- Lies under the screw heads that clamp the thin-walled steel cup of a strain wave gear to a robot joint's output.
- Datum: the clamping face of the cup's boss, z = 0, with z toward the motor. The boss runs from 26 to 52 mm diameter; outside it the cup's floor lies 2.5 mm lower and must flex freely.
- Eight M8 cap screws on a 40 mm circle, heads 13 mm wide and 8 mm high.
- A 16 mm cable tube passes through the middle, at rest relative to the washer.
- A fast-turning nut, 30 mm in diameter, has its face at z = 12.
- Torque: 346 N·m peak, 600 N·m when the brake stops the joint, carried by friction under the boss.
- Grease. Two per machine, 120 a year.

Friction has to carry 600 N·m at 20 mm radius. With eight screws and a coefficient of 0.15, each must pull with 25 kN. Straight under a head that is about 360 MPa, and the heads reach 53 mm across, 0.5 mm past the boss's edge each side. A common ring spreads the force over the boss's face, where it falls to about 185 MPa.

Its outside diameter is 55 mm, so every head is fully supported. The overhang stays 2.5 mm above the cup's floor and doesn't touch it. The bore is 18 mm, 1 mm clear of the cable tube all round.

The nut sets the thickness. Its rim passes over the heads' inner edges, so washer and head must end below 12 mm. At 3 mm they end at 11 mm. The ring and its eight 9 mm holes are cut by laser from 304 sheet; tumbling takes off the burrs, which would tilt the heads or shed into the grease.

The part in FreeCAD (millimetres):

```python
"""Large cup washer."""

import math
import FreeCAD as App
import Part
from FreeCAD import Vector

CLEARANCE = {3: 3.4, 4: 4.5, 5: 5.5, 6: 6.6, 8: 9.0, 10: 11.0}  # ISO 273 medium
tube_r = 8
boss_r = 26
washer_t = 3
cup_screw_r, cup_screw, cup_screws = 20, (8, 20), 8
UP = Vector(0, 0, 1)


def polar(r, angle, z=0):
    return Vector(r * math.cos(math.radians(angle)), r * math.sin(math.radians(angle)), z)


def ring_of(r, count, z, start=0):
    return [polar(r, start + k * 360 / count, z) for k in range(count)]


def pierced(shape, places, along, d, t):
    """Round holes through a wall of thickness t."""
    return shape.cut([Part.makeCylinder(d / 2, t, p, along) for p in places])


def cup_screw_places(z):
    return ring_of(cup_screw_r, cup_screws, z, 45 - 180 / cup_screws)


washer = Part.makeCylinder(boss_r + 1.5, washer_t).cut(Part.makeCylinder(tube_r + 1, washer_t))
washer = pierced(washer, cup_screw_places(0), UP, CLEARANCE[cup_screw[0]], washer_t)

result = washer
Part.show(result)
```
